A spacecraft's body stands on four posts over a round launch adapter, and pairs of these parts lead each post's load into the adapter's shell; eight are needed for the one craft. Heights count from the separation plane. The shell is 5 mm thick with an inner radius of 465 mm. It stands on a ring whose bore has a 450 mm radius and whose top is at 15 mm, and carries a 10 mm plate whose underside is at 310 mm and whose bore has a 400 mm radius. A post presses on that plate at a radius of 442 mm with up to 39 kN at launch, shared by two gussets. Its foot lies askew over them: it covers 18 mm of one's top edge and 14 mm of the other's, there ending 3 mm short of the shell. Instruments look down through the middle, so nothing may reach inside the two bores.

The post stands 23 mm inside the shell, so without support its load would bend the thin plate. A radial gusset catches it from below and hands it to the shell in shear.

I make it of 10 mm aluminium 5052-H32, the grade of the shell and plate it is welded to, cut by laser. Under the plate it is 65 mm wide, from bore to shell, but the post covers as little as 14 mm of that. The plate spreads the load by about its own 10 mm inward and by the 3 mm left to the shell, so 19.5 kN presses with at most 19,500 / (27 × 10) = 72 MPa. That stays under the 90 MPa or so at which this grade yields where welding has softened it fully. Along the shell it runs the full 295 mm from ring to plate, which brings the shear beside the weld down to about 7 MPa.

The inner edge drops 20 mm straight at the plate's bore, then slopes out to the ring's bore. That keeps the width where the load enters and leaves the instruments' view free.

CAD program (CadQuery, mm):

```python
"""Adapter gusset. x is the radius from the craft's axis, y the height over the separation plane."""

import cadquery as cq

RING_R, RING_T = 470, 5
V_NECK = 15
V_BORE = 450
ADAPTER_IN = 400
ADAPTER_T = 10
GUSSET_T = 10
ADAPTER_H = 320

wall, top = RING_R - RING_T - 0.05, ADAPTER_H - ADAPTER_T
result = (
    cq.Workplane("XY")
    .polyline([(V_BORE, V_NECK), (wall, V_NECK), (wall, top), (ADAPTER_IN, top), (ADAPTER_IN, top - 2 * GUSSET_T)])
    .close()
    .extrude(GUSSET_T / 2, both=True)
)
```
